This tray forms the floor, sides and low rear edge of a plug-in mains supply, 74 mm wide and 220 long, sliding in a bay with 0.4 mm of play a side; only latch teeth may stand proud. Positions run from the supply's front left bottom corner (x, y, z); its front plate, 1.2 mm thick, lies ahead of the tray, which starts at y 1.2. Board posts need 4.2 mm holes at (8, 41), (66, 41), (66, 130), (8, 160), (8, 214), (66, 214); an earth post needs 5.4 at (33, 28). M3 screws pass the sides at y 40, z 35.5 and y 215, z 20.5, and the floor at (49, 20.5), (65, 20.5). A 40 mm fan, 15 deep, corner radius 3.4, starts at (3, 1.2, 0.1). On the right, 2.5 mm rivets sit at y 50 and 58, z 19.5; teeth pass at y 5.5 to 12.5, z 10.8 to 12.7 and 26.3 to 28.2. The front plate's left flange locates at y 5.5, z 9 and 30, with 50 N forward. The cover's top is at z 41, the board's underside at 5. Yearly need: 50,000.

I bend the tray from 0.8 mm galvanised steel in a progressive die, with one inside radius of 0.8 mm. Everything on the outside must be flush, so screws and rivets get 120° countersinks. An M3 head of 5.5 mm is then 0.72 mm deep and stays within the sheet; at 90° it would need 1.25.

The fan hangs lower than the floor's top, so the floor has a notch 15.5 mm deep. It is only 39 mm wide, because the fan's rounded corners clear the floor's edges. Two windows of 7.8 × 2.8 mm leave the latch teeth 0.4 mm all round.

For the front plate I extrude two collars inward from the left wall, 3.2 mm outside and 0.8 high. They carry the forward pull in shear without any screw. The side walls stop at 40.5 mm, just under the cover's top. The rear sill is 4.2 mm high and passes 0.8 mm under the board.

The part in CadQuery (millimetres):

```python
"""Base."""

import math

import cadquery as cq

W, H = 74, 41
L = 220
T, R = 0.8, 0.8  # sheet and inside bend radius
RO = R + T
FACE_T, FACE_R = 1.2, 1  # the face carries the handle's pull
FACE_RO = FACE_R + FACE_T
CORNER = 1
SETBACK = 0.4  # of a relief behind a bend zone
WALL_H = 40.5
SINK_D, SINK_HOLE, CONE = 5.5, 3.5, 120  # countersinks of the case screws
SIDE_SCREW_Y, SIDE_SCREW_Z = 40, 35.5
REAR_SCREW_Y, REAR_SCREW_Z = L - 5, H / 2
REAR_EDGE, SILL_H = T + RO + SETBACK, 4.2  # the base's sill and the cover's rear wall close the case round the card edge
DOWEL_Y, DOWEL_ZS, DOWEL_D = 5.5, (9, 30), 2.4
FAN_S = 40
FAN_T = 15
FAN_X = T + FACE_RO + FAN_S / 2
NOTCH_X0, NOTCH_X1, NOTCH_Y = FAN_X - 19.5, FAN_X + 19.5, FACE_T + FAN_T + 0.5  # the fan stands in a notch of the floor, which the bay's floor closes
INLET_X = 57
FLOOR_SCREW_XS, FLOOR_SCREW_Y = (INLET_X - 8, INLET_X + 8), 20.5  # behind the inlet's body
SKIRT_Y1 = L - RO - SETBACK
LEAF_T, LEAF_W, LEAF_Z = 0.8, 13.5, 19.5
RIVET_YS = (50, 58)
RIVET_HOLE = 2.6
RIVET_HEAD = 4.6
CATCH_Y = 5.5
CATCH_L = 7
CATCH_R = 1.5 * LEAF_T
CATCH_HALF = LEAF_W / 2 + CATCH_R + LEAF_T  # from the leaf's middle to the outside of a tooth
CATCH_WINDOW = (CATCH_L + 0.8, CATCH_R + LEAF_T + 0.8)
CATCH_WINDOWS = [(CATCH_Y + CATCH_L / 2, LEAF_Z + k * (CATCH_HALF + LEAF_W / 2) / 2) for k in (-1, 1)]
STANDOFF_D = 4.2
STANDOFFS = [(8, 41), (66, 41), (66, 130), (8, 214), (66, 214), (8, 160)]
EARTH_POST = (33, 28)
EARTH_POST_D = 5.4


def flange(heel, inward, length, height):
    """A right-angle bend and its leg; heel is the middle of the outside corner."""
    outer, inner = RO - RO * math.sqrt(0.5), RO - R * math.sqrt(0.5)
    bend = (
        cq.Workplane("YZ")
        .moveTo(RO, 0)
        .threePointArc((outer, outer), (0, RO))
        .lineTo(T, RO)
        .threePointArc((inner, inner), (RO, T))
        .close()
        .extrude(length / 2, both=True)
    )
    leg = (
        cq.Workplane("XY")
        .box(length, height - RO, T, centered=(True, False, False))
        .edges("|Z and >Y")
        .fillet(CORNER)
        .translate((0, RO, 0))
        .union(bend)
    )
    along = cq.Vector(0, 0, 1).cross(cq.Vector(*inward))
    plane = cq.Plane(origin=heel, xDir=along, normal=inward)
    return cq.Workplane(obj=leg.val().moved(cq.Location(plane)))


WALL_SCREWS = [(SIDE_SCREW_Y, SIDE_SCREW_Z), (REAR_SCREW_Y, REAR_SCREW_Z)]

# planes on the outside of the sheet, looking outward
left = cq.Workplane("ZY")
right = cq.Workplane("YZ", origin=(W, 0, 0))
under = cq.Workplane("YX")

base = (
    cq.Workplane("XY")
    .polyline([
        (RO, FACE_T), (NOTCH_X0, FACE_T), (NOTCH_X0, NOTCH_Y), (NOTCH_X1, NOTCH_Y), (NOTCH_X1, FACE_T),
        (W - RO, FACE_T), (W - RO, SKIRT_Y1), (W - REAR_EDGE, SKIRT_Y1), (W - REAR_EDGE, L - RO), (REAR_EDGE, L - RO),
        (REAR_EDGE, SKIRT_Y1), (RO, SKIRT_Y1),
    ])
    .close()
    .extrude(T)
    .edges("|Z")
    .filter(lambda e: abs(e.Center().y - NOTCH_Y) < 1e-4)
    .fillet(CORNER / 2)
)
for d, places in ((STANDOFF_D, STANDOFFS), (EARTH_POST_D, [EARTH_POST])):
    base = base.cut(cq.Workplane("XY").pushPoints(places).circle(d / 2).extrude(T))

for x, way in ((0, 1), (W, -1)):
    base = base.union(flange((x, (FACE_T + L) / 2, 0), (way, 0, 0), L - FACE_T, WALL_H))
base = base.union(flange((W / 2, L, 0), (0, -1, 0), W - 2 * REAR_EDGE, SILL_H))

base = (
    base.copyWorkplane(left)
    .pushPoints([(z, y) for y, z in WALL_SCREWS])
    .cskHole(SINK_HOLE, SINK_D, CONE, depth=T)
    .copyWorkplane(right)
    .pushPoints(WALL_SCREWS)
    .cskHole(SINK_HOLE, SINK_D, CONE, depth=T)
    .copyWorkplane(under)
    .pushPoints([(FLOOR_SCREW_Y, x) for x in FLOOR_SCREW_XS])
    .cskHole(SINK_HOLE, SINK_D, CONE, depth=T)
    .copyWorkplane(right)
    .pushPoints([(y, LEAF_Z) for y in RIVET_YS])
    .cskHole(RIVET_HOLE, RIVET_HEAD, CONE, depth=T)
)

dowels = [(DOWEL_Y, z) for z in DOWEL_ZS]
base = base.union(cq.Workplane("YZ", origin=(T, 0, 0)).pushPoints(dowels).circle((DOWEL_D + T) / 2).extrude(T))
base = base.cut(cq.Workplane("YZ", origin=(-T, 0, 0)).pushPoints(dowels).circle(DOWEL_D / 2).extrude(4 * T))

windows = (
    cq.Workplane("YZ", origin=(W - T, 0, 0))
    .pushPoints(CATCH_WINDOWS)
    .rect(*CATCH_WINDOW)
    .extrude(T)
    .edges("|X")
    .fillet(CORNER / 2)
)
result = base.cut(windows)
```
